- Bottom of a stage robot's rolling platform. It joins the casters to the frame and carries the electrics.
- Datum: centre line; x left, y back from a line 28 mm ahead of the leg axes.
- Walls around it: a nose at y −193, 317 mm wide with 48 mm corners, widening to 544 mm at y 253, then straight to y 615.
- Above: two rails 60 mm wide, at x ±102. M10 screws with 16 mm heads go up into them from below at x ±85 and ±119, y −12 and 68, and at x ±102, y 370.
- Below: eight caster posts, 32 mm across, each pushing up with 400 N.
- M4 screws for electrical units at (0, 410±119.5), (191, 410±65.5), (−170, 400±57), (−225, 400±46), (−146, 400±42), and for earth at (−205, 490).
- Cooling air enters between the rails, ahead of y 290, through at least 7,000 mm². No 12 mm finger may pass.
- Indoors; 10 a year.

The floor has to be welded to rails, walls and posts, and it also has to hold small screws. One flat sheet of S235, 4 mm thick, does both: M4 gets nearly six pitches of thread, so no nuts are needed underneath.

The laser cuts the outline to fit inside the walls, which locates them for welding. The M4 holes are drilled and tapped afterwards. Ten 18 mm holes let the 16 mm screw heads and their key through. They lie under the rails, so they don't open into the electrical box.

Air comes through seven slots of 160 × 8 mm, from y 70 to 230. Together they give 8,860 mm², and 8 mm is too narrow for a finger. Webs of 10 mm stay between them. The cut edges are broken 0.3 mm, because paint draws thin on a sharp edge. Paint also insulates, and under the earth terminal it could cut the platform off from its protective earth. So the earth hole's thread and a 12 mm circle round it on the top face are masked before painting, and the 9 mm terminal sits on bare steel. The 1.5 mm that stays bare round it is greased against rust once the screw is tight.

The model, in build123d:

```python
"""Floor."""

from functools import cache
from build123d import *

UP = (0, 0, 1)
FLOOR_T = 4
SKIRT_T = 2
NOSE_Y, NOSE_X, NOSE_R, BOX_Y, BOX_X, BOX_T = -195, 160, 50, 255, 275, 3
BOX_REAR_Y = 612
EDGE_BREAK = 0.3  # the platform's sheets have their cut edges brushed off before the coat
LEG_X = 102
LEG_Y = 28
FOOT_BOLTS = (17, 40)
STAY_Y = 370
UNDER = (Align.CENTER, Align.CENTER, Align.MAX)


def seat(at, way=UP, x=None):
    """A place whose z points along way."""
    return Location(Plane(at, z_dir=way, x_dir=x))


def corners(x, y, z=0):
    return [(i * x, j * y, z) for i in (1, -1) for j in (1, -1)]


def both(points):
    """A half outline and its mirror image."""
    return [*points, *((-p[0], *p[1:]) for p in reversed(points) if p[0])]


def outline(points, plane=Plane.XY):
    """A polygon; a third number rounds that corner."""
    with BuildSketch(plane) as sketch:
        Polygon(*(p[:2] for p in points), align=None)
        for x, y, radius in (p for p in points if len(p) > 2):
            fillet(sketch.vertices().sort_by_distance((x, y, 0))[0], radius)
    return sketch.sketch


def holes(d, depth, points, way=UP):
    """Holes into a face that looks along way."""
    with Locations(*(seat(p, way) for p in points)):
        Cylinder(d / 2, depth, align=UNDER, mode=Mode.SUBTRACT)


def break_edges(sheet, t, size):
    """Both edges of each cut through a sheet t thick, screw holes apart. Size 0 leaves it as the laser cuts it."""
    across = lambda edge: abs(edge.length - t) < 1e-3
    cuts = [face for face in sheet.faces() if any(map(across, face.edges()))]
    if size:
        chamfer([edge for face in cuts for edge in face.edges() if not across(edge) and not (edge.is_closed and edge.radius < 6)], size)


BOX_INSIDE = BOX_X - BOX_T
FOOT_BOLT_PLACES = [(x, LEG_Y + y) for x, y, z in corners(*FOOT_BOLTS)]
KEY_HOLES = [(s * LEG_X + x, y) for s in (1, -1) for x, y in (*FOOT_BOLT_PLACES, (0, STAY_Y))]  # a key reaches the legs' screws from below
KEY_HOLE_D = 18
UNITS = {"Power supply": ((0, 410), (124, 225, 41)), "Show computer": ((191, 410), (112, 117, 51)), "Safety relay": ((-170, 400), (23, 100, 110)), "Contactor": ((-225, 400), (45, 78, 86)),
         "Logic fuse": ((-146, 400), (18, 70, 80))}
UNIT_EAR = 7


def unit_ears(size):
    return [(0, s * (size[1] / 2 + UNIT_EAR)) for s in (1, -1)]


@cache
def make_floor(edge=EDGE_BREAK):
    with BuildPart() as floor:
        extrude(outline(both([(NOSE_X - 0.8 * SKIRT_T, NOSE_Y + SKIRT_T, NOSE_R - SKIRT_T), (BOX_INSIDE, BOX_Y - 2), (BOX_INSIDE, BOX_REAR_Y)])), FLOOR_T, dir=UP)
        holes(KEY_HOLE_D, FLOOR_T, [(*p, FLOOR_T) for p in KEY_HOLES])
        holes(4, FLOOR_T, [(x + u, y + v, FLOOR_T) for (x, y), size in UNITS.values() for u, v in unit_ears(size)] + [(*EARTH_STUD, FLOOR_T)])
        with BuildSketch():
            with Locations((0, 150)), GridLocations(18, 0, 7, 1):
                SlotOverall(160, 8, rotation=90)  # air comes in here and leaves by the rear wall
        extrude(amount=FLOOR_T, mode=Mode.SUBTRACT)
        break_edges(floor, FLOOR_T, edge)
    return floor.part


EARTH_STUD = (-205, 490)  # its thread, and a 12 mm circle round it on the top face, are masked before painting

result = make_floor()
```
